Background: a pneumatic gripper that unscrews fuel caps turns on a 12 mm spindle. The spindle needs a bearing housing on the front of a 10 mm thick plate.

Datum: the plate's front face.
- Plate: a 28 mm reamed bore on the spindle's axis and four M4 screws from behind on a 38 mm circle, reaching 10.5 mm ahead of the datum.
- Bearings: two 6901 (12 × 24 × 6).
- Behind the plate a gear sits on the spindle, its teeth centred 16 mm behind the datum. They push sideways with up to 355 N.
- In front, turning screw heads begin 52 mm ahead of the datum, on a 46 mm circle.
- The gripper head weighs about 1 kg, centred some 150 mm ahead.
- Outdoors, lightly loaded, slow. 100 a year.

The gripper hangs far out in front, so the bearings should stand as far apart as the room allows. One goes at the very rear, inside the plate's own thickness, and the other at the front end, 48 mm ahead of the plate. That puts them 52 mm apart and leaves 4 mm to the turning screw heads. The rear bearing is then only 9 mm from the gear's teeth, so the front one sees just 355 × 9 / 52 = 61 N of their push.

The part is turned from 6061 bar. A 27.96 mm pilot fills the plate's bore and centres the spindle on the gears. The body is 46 mm across, so the M4 threads on their 38 mm circle have metal all round.

Both seats are 6 mm deep and 0.01 mm under the bearings' size for a press fit. The 21 mm bore between them leaves a 1.5 mm shoulder behind each outer ring.

The part in CadQuery (millimetres):

```python
"""Spindle housing. z runs forward along the spindle's axis; the plate's front face, the datum, lies at z = 312."""

import math
import cadquery as cq

FIT = 0.04
PITCH = 0.7  # M4

CAP_BEARING_D = 24
CAP_BEARING_W = 6
CAP_PRESS = 0.01
CROSS_Z = 302
CROSS_T = 10
QUILL_D, QUILL_PILOT, QUILL_PCD, QUILL_END = 46, 28, 38, 360  # the spindle's housing
CROSS_END = CROSS_Z + CROSS_T
SCREW_M, SCREW_LENGTH, SCREW_RECESS = 4, 16, 4.5


def quill_holes():
    """The room that the tapped holes take, threads at their major diameter."""
    thread = math.ceil(SCREW_LENGTH + SCREW_RECESS - CROSS_T + 2 * PITCH)  # length of the thread
    depth = thread + 3 * PITCH
    mouth, r = SCREW_M / 2, (SCREW_M - PITCH) / 2
    drill = (
        cq.Workplane("XZ")
        .polyline([(0, -0.5), (mouth, -0.5), (mouth, thread), (r, thread), (r, depth), (0, depth + 0.6 * r)])
        .close()
        .revolve(360, (0, 0, 0), (0, 1, 0))
        .val()
    )
    return (
        cq.Workplane("XY", origin=(0, 0, CROSS_END))
        .polarArray(QUILL_PCD / 2, 45, 360, 4)
        .eachpoint(lambda place: drill.moved(place), True)
    )


def make_spindle_housing():
    r, pilot, seat = QUILL_D / 2, (QUILL_PILOT - FIT) / 2, (CAP_BEARING_D - CAP_PRESS) / 2
    front, back = QUILL_END - CAP_BEARING_W, CROSS_Z + CAP_BEARING_W
    quill = (
        cq.Workplane("XZ")
        .polyline([
            (seat + 0.3, CROSS_Z),
            (pilot - 0.5, CROSS_Z),
            (pilot, CROSS_Z + 0.5),
            (pilot, CROSS_END),
            (r - 0.3, CROSS_END),
            (r, CROSS_END + 0.3),
            (r, QUILL_END - 3),
            (r - 3, QUILL_END),
            (seat + 0.3, QUILL_END),
            (seat, QUILL_END - 0.3),
            (seat, front),
            (10.5, front),
            (10.5, back),
            (seat, back),
            (seat, CROSS_Z + 0.3),
        ])
        .close()
        .revolve(360, (0, 0, 0), (0, 1, 0))
    )
    return quill.cut(quill_holes())


result = make_spindle_housing()
```
